When a 10 kV fuse blows, its striker jumps up and lifts a bar that lies over all three fuses. Two of these fingers carry the bar and turn a steel shaft, which releases the switch. Make 80 a year.

Seen from the front and measured from the shaft's axis, the bar is centred 177.5 mm to the right and 148.5 mm down. It is 45 wide, 10 thick and lies level. The shaft is a hexagon, 19 across flats, with corners pointing straight up and down. The fingers are glued to it, which takes up the play and keeps them from sliding along it.

The strikers are live at 10 kV and the shaft is earthed, so at least 120 mm of insulation must lie between bar and shaft. The fingers stand 210 apart, midway between neighbouring fuses, and the outer strikers push 105 outside them. A striker may need 80 N, acting 193 to the right of the axis. The shaft turns 10°. A deck lies 67 above the axis.

The finger is a lever and an insulator at once, so I make it wholly of GPO-3 laminate, routed from 10 mm sheet. About 197 mm of laminate lies between the bar's slot and the shaft's socket, against the 120 mm asked for.

The worst push comes from an outer striker. It loads the nearer finger with 80 x 315 / 210 = 120 N, or 23 Nm at the shaft. With an arm about 45 mm wide, the section weakened by the socket sees some 8 MPa.

The socket is a hexagon 19.1 mm across flats, so the finger cannot slip round the shaft. A router cannot cut sharp inside corners, so a 4.5 mm hole is drilled at each corner first.

The bar passes through a closed slot 10.1 mm high. The slot's round ends lie beyond the bar's edges, which leaves its full 45 mm width on flat faces. About 11 mm of laminate surrounds the slot. The bar is glued in.

The part in build123d (millimetres):

```python
"""Trip finger. Carries the trip bar between two poles, and insulates it from the shaft."""

from math import cos, radians, sin
from build123d import *

CASE_T = 2
MV_W = 750
INSULATOR_H = 130
BRACKET_W = 130
BRACKET_X = -MV_W / 2 + CASE_T + BRACKET_W
CONTACT_X = BRACKET_X + INSULATOR_H
MV_BAR_T = 6
ROTOR_X = -70
ROTOR_Z = 1600
CLIP_Z = [835, 1160]
FUSE_STANDOFF = 50
FUSE_Z = sum(CLIP_Z) / 2
FUSE_L = 358
STRIKER_PROUD = 2
STRIKER_GAP = 3
STRIKER_X, STRIKER_Z = CONTACT_X + MV_BAR_T + FUSE_STANDOFF, FUSE_Z + FUSE_L / 2 + STRIKER_PROUD
ROLLER_R = 180
LATCH_L = 265
TRIP_X = ROTOR_X - ROLLER_R
TRIP_Z = ROTOR_Z - LATCH_L
TRIP_HEX = 19
TRIP_RELIEF = 4.5
TRIP_BAR_W = 45
TRIP_BAR_T = 10
TRIP_BAR_LAP = 7
TRIP_BAR_AT = (STRIKER_X + TRIP_BAR_LAP - TRIP_BAR_W / 2 - TRIP_X, STRIKER_Z + STRIKER_GAP + TRIP_BAR_T / 2 - TRIP_Z)
PLANES = {"X": (Plane.YZ, 1), "Y": (Plane.XZ, -1), "Z": (Plane.XY, 1)}  # a sketch's axes: y z, x z, x y
CUT = Mode.SUBTRACT
FAR = 8000
ORIGIN = [(0, 0)]


def pair(apart, middle=0):
    return [middle - apart / 2, middle + apart / 2]


def polar(r, angle, about=(0, 0)):
    return about[0] + r * cos(radians(angle)), about[1] + r * sin(radians(angle))


def outline(points, r=0):
    with BuildSketch() as s:
        with BuildLine():
            Polyline(*points, close=True)
        make_face()
        if r:
            fillet(s.vertices(), r)
    return s.sketch


def circles(d, at=ORIGIN):
    with BuildSketch() as s:
        with Locations(*at):
            Circle(d / 2)
    return s.sketch


def slots(length, w, at=ORIGIN, angle=0):
    with BuildSketch() as s:
        with Locations(*at):
            SlotCenterToCenter(length, w, rotation=angle)
    return s.sketch


def prism(axis, sketch, start, end, mode=Mode.ADD):
    """Extrudes a sketch along an axis of the part that is being built."""
    plane, sign = PLANES[axis]
    extrude(plane.offset(sign * start) * sketch, amount=end - start, dir=plane.z_dir * sign, mode=mode)


def holes(axis, d, at=ORIGIN, start=-FAR, end=FAR):
    if at:
        prism(axis, circles(d, at), start, end, CUT)


def finger_socket():
    """The corners of the hexagon that the trip shaft passes through."""
    return [polar((TRIP_HEX + 0.1) / 2 / cos(radians(30)), angle) for angle in range(30, 360, 60)]


(x, z), hub = TRIP_BAR_AT, 32
with BuildPart() as p:
    prism("Y", outline([(-hub, 0), (x - 47, z - 16), (x + 39, z - 16), (x + 39, z + 16), (x - 10, z + 16), (0, hub)], 12), *pair(TRIP_BAR_T))
    prism("Y", slots(TRIP_BAR_W, TRIP_BAR_T + 0.1, [TRIP_BAR_AT]), *pair(TRIP_BAR_T), CUT)
    prism("Y", outline(finger_socket()), *pair(TRIP_BAR_T), CUT)
    holes("Y", TRIP_RELIEF, finger_socket())

result = p.part
```
